- The lid of a slim housing at one end of a conveyor robot. It carries two emergency stop buttons, one for a person on either side.
- Datum: middle of the housing's flat, open side.
- Housing wall below: 2 mm aluminium sheet, 634 mm wide and 112 mm deep outside, its two outer corners rounded by 110 mm. A 3 mm panel closes the open side.
- Buttons: 22 mm type for a 22.3 mm hole, 36 mm head. Below the lid each needs 29 x 38 mm for its contacts.
- Load: a hard slap on a button.
- The lid must look like one piece with the wall, with no edge that cuts a hand.
- 200 a year.

Both buttons should be near the sides, in easy reach. At 27 mm from the open side and 277 mm from the middle, each head stays about 18 mm inside the lid's rounded edge and 9 mm inside its straight one. The contacts below, with their 38 mm along the lid, clear the wall by 10.6 mm and the closing panel by 9.5 mm.

The lid is laser-cut 5052 sheet, the same kind of metal as the wall, so the two can be welded, ground flush and powder coated as one. It is 3 mm thick, 1 mm more than the wall, because a slap on the button bends the flat lid while the curved wall is stiff by its shape. The outline follows the wall's outside exactly, which leaves no step to fill. The outer edges are broken by 0.4 mm before coating.

CAD program (OpenSCAD, mm):

```openscad
// Near housing top.

$fn = 360;

LENGTH = 950;
WIDTH = 650;
END = LENGTH / 2;
SIDE = WIDTH / 2;
HOUSING_X = 355;
HOUSING_INSET = 8;
HOUSING_R = 110;
CAP_T = 3;
HOUSING_Y = SIDE - HOUSING_INSET;
STOP_X = 382;
STOP_Y = 277;
PANEL_HOLE = 22.3;  // IEC 60947-5-1 mounting hole
BOTH = [1, -1];  // the lid's two sides, +Y then -Y

module area(x0, x1, y0, y1, r = 0) {
    translate([x0 + r, y0 + r])
        if (r > 0)
            offset(r = r) square([x1 - x0 - 2 * r, y1 - y0 - 2 * r]);
        else
            square([x1 - x0, y1 - y0]);
}

module holes(d, spots) {
    for (p = spots)
        translate(p) circle(d = d);
}

// About the middle of the housing's inner face.
module housing_plan() {
    difference() {
        area(-LENGTH, END - HOUSING_INSET - HOUSING_X, -HOUSING_Y, HOUSING_Y, HOUSING_R);
        area(-2 * LENGTH, 0, -WIDTH, WIDTH);
    }
}

spots = [for (s = BOTH) [STOP_X, s * STOP_Y]];

linear_extrude(height = CAP_T)
    difference() {
        housing_plan();
        holes(PANEL_HOLE, [for (p = spots) [p[0] - HOUSING_X, p[1]]]);
    }
```
